Housing between a robot's upper arm and forearm. Datum: elbow axis (y) at mid-width, x rearward, z up.
- Swings between cheeks 114 mm apart; the fork's floor is 116 mm from the axis.
- +y: reducer output, face at y 47, 50 mm spigot, eight M6 threads on 38 mm; its 64 mm body starts at y 50.
- -y: bearing 58 mm outside, 7 wide, outer face at y -55.3.
- Front, x -46: forearm carrier on an axis at z 45, 40 mm spigot, eight M4 screws on 54 mm.
- Inside: motor 60 mm square, 100 long, face at x -15, centre z -5, entering from the rear. Its 6 mm plate has M4 screws at y ±35, z 53.
- Rear cover from x 37.
- A 10 mm stop pin on the -y side, at x -31.7, z 43.7.
- Dowels: 5 mm in the reducer's output at x 19, z 0; 4 mm in the forearm carrier at y -27, z 45.
- At the joint's zero a 4 mm gauge pin goes through the -y cheek into this piece, at x -18, z 31.2.
- Loads: 178 N m about y, 44 N m about the forearm; 3.3 kN on the pin.
- Cables pass through. 1,200 yearly.

Two axes cross this piece at different heights and a motor fills it, so it is a hollow box with its back open. I sand cast it in A356 round one core, with walls near 5 mm, and mill only the seats.

The sides are faced to 110.6 mm, which leaves 1.7 mm to each cheek. On the +y side a 7 mm wall takes the M6 screws from inside. With a 2 mm ring under them their heads end at y 32, so the motor at y 30 just clears them. They go in before the motor.

The -y side is open to 54 mm behind the bearing, which lets the cables in along the axis. The front wall is milled to 8 mm for the carrier's screws. Two cast pads hold the motor's plate and also lead its heat into the housing.

The stop pin sits 17 mm deep in a cast boss. Four bosses at the rear edge take the cover's M4 screws.

The model, in CadQuery:

```python
"""Elbow."""

import math
import cadquery as cq

ELBOW_RISE = 45
DRAFT = math.tan(math.radians(1.2))
WALL = 5
STOCK = 2
CAST_BOSS_D = 10
ELBOW_FRONT, ELBOW_SEAM, ELBOW_REAR, ELBOW_HALF, ELBOW_R, COLLAR_R = -46, 37, 95, 55, 48, 50
ELBOW_ROWS = [(-50, 50, 95, 21, 29), (-20, 54, 93, 24, 29), (10, 55, 88, 26, 27), (37, 55, 80, 28, 24), (66, 53, 69, 29, 22), (98, 50, 53, 29, 21)]  # x, half width, top, half width of the top, depth of the bevel
ELBOW_SCREWS = [(-44, 12), (44, 12), (-44, -37), (44, -37)]
UNDER = 0.02
LEAD_IN = 0.5
DRILL_POINT = 140
STOP_PIN = 10
J3_STOP_R, J3_STOP_ANGLE, J3_STOP_LONG, J3_STOP_OUT = 54, 126, 26, 9  # the pin in the elbow's side, which meets a nose on the upper arm's cheek
J3_LINK = ELBOW_HALF + 0.3
J3_WALL = 7
J3_FACE = 84 - 37  # the seat of the reducer's output
J3_RIM = 84 - 34 - 0.5  # the floor of the room for the reducer
J3_RING_D, J3_OUT_D, J3_OUT_PCD = 64, 50, 38
J3_PCD, J3_OPENING = 72, 54
J3_BEARING_D, J3_BEARING_WIDE = 58, 7
J4_PILOT, J4_PCD = 40, 54
J4_WALL = 8
J4_MOTOR_X = -15
J4_PLATE = 6
J4_CENTRES = 50
J4_PLATE_SCREWS = [(-35, ELBOW_RISE - J4_CENTRES + 58), (35, ELBOW_RISE - J4_CENTRES + 58)]  # seen along x: y and z
J4_PAD = (31, 33, 61)  # the cast pads under the motor's plate: inner y, lower and upper z


def polar(radius, angle):
    return (radius * math.cos(math.radians(angle)), radius * math.sin(math.radians(angle)))


def side(y):
    """The plane at y, with x and z as its axes."""
    return cq.Workplane("XZ", origin=(0, y, 0))


def across(x):
    """The plane at x, with y and z as its axes."""
    return cq.Workplane("YZ", origin=(x, 0, 0))


def tangents(arcs):
    """For each arc (u, v, radius), the direction of the line that leaves it for the next."""
    return [math.atan2(b[1] - a[1], b[0] - a[0]) + math.asin((a[2] - b[2]) / math.dist(a[:2], b[:2])) for a, b in zip(arcs, [*arcs[1:], arcs[0]])]


def outline(plane, arcs, inset=0):
    """A closed line of arcs (u, v, radius) and their tangents, anticlockwise, drawn in by inset."""
    ways = tangents(arcs)

    def on(arc, way):
        return (arc[0] + (arc[2] - inset) * math.sin(way), arc[1] - (arc[2] - inset) * math.cos(way))

    line = plane.moveTo(*on(arcs[0], ways[-1]))
    for k, arc in enumerate(arcs):
        turn = (ways[k] - ways[k - 1]) % math.tau
        line = line.threePointArc(on(arc, ways[k - 1] + turn / 2), on(arc, ways[k]))
        line = line.lineTo(*on(arcs[(k + 1) % len(arcs)], ways[k]))
    return line.close()


def soft_section(plane, corners, inset=0):
    """A polygon (u, v, size), anticlockwise, whose corners are blended over that size."""
    points, ends = [cq.Vector(u, v, 0) for u, v, _ in corners], []
    ways = [(b - a).normalized() for a, b in zip(points, [*points[1:], points[0]])]
    inward = [cq.Vector(-w.y, w.x, 0) for w in ways]
    points = [p + (inward[k - 1] + inward[k]) * (inset / (1 + inward[k - 1].dot(inward[k]))) for k, p in enumerate(points)]
    for k, p in enumerate(points):
        after = (k + 1) % len(points)
        near = [(points[k - 1], corners[k - 1][2]), (points[after], corners[after][2])]
        blend = corners[k][2]
        ends.append([p + (q - p) * (blend / max((q - p).Length, 1.05 * (blend + size))) for q, size in near])
    line = plane.moveTo(ends[0][0].x, ends[0][0].y)
    for k, p in enumerate(points):
        last, following = ends[k][1], ends[(k + 1) % len(points)][0]
        line = line.bezier([(p.x, p.y), (last.x, last.y)], includeCurrent=True).lineTo(following.x, following.y)
    return line.close()


def elbow_section(row, inset=0):
    x, half, top, flat, bevel = row
    low = -ELBOW_R + 2 * DRAFT * max(x - ELBOW_SEAM, 0)
    right = [(half, low + 1, 9), (half, top - bevel, 7), (flat, top - 1, 9)]
    return soft_section(across(x), [(0, low - 1, 12), *right, (0, top + 1, 12), *[(-y, z, s) for y, z, s in right[::-1]]], inset)


def elbow_body(inset=0):
    return cq.Workplane(obj=cq.Solid.makeLoft([elbow_section(row, inset).val() for row in ELBOW_ROWS]))


def elbow_profile(inset=0):
    """The elbow seen from the side: round about J3 in front, upright behind, with draft both ways from the parting."""
    arcs = [(0, 0, ELBOW_R - 1), (40, -13, 46), (ELBOW_REAR - 19, -32, 18), (ELBOW_REAR - 9, 110, 8), (ELBOW_FRONT + 14, 110, 8)]
    half = ELBOW_HALF + 3
    steps = [(-half, inset), (0, inset - DRAFT * half), (half, inset)]
    return cq.Workplane(obj=cq.Solid.makeLoft([outline(side(y), arcs, drawn_in).val() for y, drawn_in in steps], True))


def hub(d, y0, y1):
    return side(y1).circle(d / 2).extrude(y1 - y0)


def elbow_skin():
    stop_x, stop_z = polar(J3_STOP_R, J3_STOP_ANGLE)
    skin = (
        elbow_body()
        .intersect(elbow_profile())
        .union(
            across(ELBOW_FRONT - 6).center(0, ELBOW_RISE).circle(COLLAR_R).extrude(14)
            .union(cq.Workplane(obj=cq.Solid.makeCone(COLLAR_R, COLLAR_R - 7, 12, cq.Vector(ELBOW_FRONT + 8, 0, ELBOW_RISE), cq.Vector(1, 0, 0))))
        )
    )
    for x, z, r, way in [(0, 0, 35, -1), (0, 0, 35, 1), (stop_x, stop_z, STOP_PIN, -1)]:
        boss = cq.Solid.makeCone(r, r - 0.5, 8 + STOCK, cq.Vector(x, way * (ELBOW_HALF - 8), z), cq.Vector(0, way, 0))
        skin = skin.union(cq.Workplane(obj=boss))
    return skin


def elbow_core():
    inside = ELBOW_FRONT + J4_WALL + 1.5
    y, z0, z1 = J4_PAD
    pads = (
        across(ELBOW_FRONT)
        .center((y + 70) / 2, (z0 + z1) / 2)
        .rect(70 - y, z1 - z0)
        .extrude(J4_MOTOR_X - J4_PLATE + STOCK - ELBOW_FRONT)
        .edges("|X")
        .fillet(5)
    )
    core = (
        elbow_body(WALL - 0.5)
        .intersect(elbow_profile(WALL - 0.5))
        .intersect(cq.Workplane(origin=(inside, 0, 20)).box(ELBOW_SEAM + 12 - inside, 140, 180, centered=(False, True, True)))
        .cut(hub(J3_OUT_D + 8, J3_FACE - J3_WALL - STOCK, 60))
        .cut(hub(J3_RING_D + 10, J3_FACE - STOCK, 60))
        .cut(pads)
        .cut(pads.mirror("XZ"))
        .cut(hub(J3_PCD + 12, -60, J3_BEARING_WIDE + 3 - ELBOW_HALF))
    )
    for y, z in ELBOW_SCREWS:
        reach = (y + math.copysign(6, y), z - 6 * (z < 0), 5.5)
        core = core.cut(outline(across(ELBOW_SEAM - 12), [(y, z, CAST_BOSS_D / 2), reach]).extrude(26))
    return core.union(hub(26, 30, ELBOW_HALF + 8))


def turned(spots, profile):
    """The profile (radius, height) turned about the normal at each spot."""
    tool = cq.Workplane("XZ").polyline(profile).close().revolve(360, (0, 0), (0, 1)).val()
    return spots.eachpoint(lambda at: tool.moved(at), True)


def seat(spots, d, deep):
    """A bored fit with a lead-in at its top."""
    r, c = d / 2, LEAD_IN
    return turned(spots, [(0, -deep), (r, -deep), (r, -c), (r + c + 0.2, 0.2), (0, 0.2)])


def drilled(spots, d, deep, pilot, beyond):
    """A blind hole, and the drill that goes first and deeper."""
    end = -deep - beyond
    point = pilot / 2 / math.tan(math.radians(DRILL_POINT / 2))
    return turned(spots, [(0, end - point), (pilot / 2, end), (pilot / 2, -deep), (d / 2, -deep), (d / 2, 0.2), (0, 0.2)])


# the machined faces: both sides, the seam of the cover and the seat of the J4 ring
faced = cq.Workplane(origin=(ELBOW_FRONT, 0, 0)).box(ELBOW_SEAM - ELBOW_FRONT, 2 * J3_LINK, 400, centered=(False, True, True))
elbow = elbow_skin().intersect(faced).cut(elbow_core())

belt_side = [
    hub(J3_RING_D + 2, J3_RIM, J3_LINK + 5),  # room for the reducer
    seat(cq.Workplane("ZX", origin=(0, J3_RIM, 0)), J3_OUT_D, J3_RIM - J3_FACE),  # output pilot
    side(J3_FACE).polarArray(J3_OUT_PCD / 2, 22.5, 360, 8).circle(6.6 / 2).extrude(J3_WALL + STOCK + 0.5),  # output screws
    side(J3_FACE).center(J3_OUT_PCD / 2, 0).circle((5 - UNDER) / 2).extrude(J3_WALL + STOCK + 1),  # output dowel
]

cable_side = [
    hub(J3_OPENING, -J3_LINK - 5, J3_FACE - J3_WALL),  # opening and screw seats
    seat(side(-J3_LINK), J3_BEARING_D - UNDER, J3_BEARING_WIDE),  # bearing seat
    drilled(side(-J3_LINK).pushPoints([polar(J3_PCD / 2, 120)]), 4, 6, 3.8, 0.8),  # zero pin hole
    drilled(side(-J3_LINK).pushPoints([polar(J3_STOP_R, J3_STOP_ANGLE)]), STOP_PIN - UNDER, J3_STOP_LONG - J3_STOP_OUT, 9.8, 0.8),  # stop pin
]

pad = J4_MOTOR_X - J4_PLATE
y, z = J4_PLATE_SCREWS[1]
plate_seat = outline(across(pad), [(y - 6, z - 17, 7), (y + 2.5, z - 17, 7), (y, z + 1, 9), (y - 6, z + 2, 7)]).extrude(ELBOW_SEAM + 1 - pad)
back = [
    across(ELBOW_FRONT + J4_WALL).center(0, ELBOW_RISE).circle(31).extrude(ELBOW_SEAM + 1 - ELBOW_FRONT - J4_WALL),  # seat of the J4 screws
    plate_seat,  # seat of the J4 motor plate
    plate_seat.mirror("XZ"),
    drilled(across(ELBOW_SEAM).pushPoints(ELBOW_SCREWS), 4, 8.2, 3.3, 1.35),  # cover screws
    drilled(across(pad).pushPoints(J4_PLATE_SCREWS), 4, 11, 3.3, 1.35),  # J4 motor plate screws
]

front = [
    seat(cq.Workplane("ZY", origin=(ELBOW_FRONT, 0, ELBOW_RISE)), J4_PILOT, J4_WALL + 1),  # pilot of the J4 ring
    across(ELBOW_FRONT).center(0, ELBOW_RISE).polarArray(J4_PCD / 2, 22.5, 360, 8).circle(4.5 / 2).extrude(J4_WALL + 0.5),  # J4 reducer screws
    across(ELBOW_FRONT).center(-J4_PCD / 2, ELBOW_RISE).circle(4 / 2).extrude(J4_WALL + 1),  # J4 reducer dowel
]

for cut in [*belt_side, *cable_side, *back, *front]:
    elbow = elbow.cut(cut, clean=False)

result = elbow
```
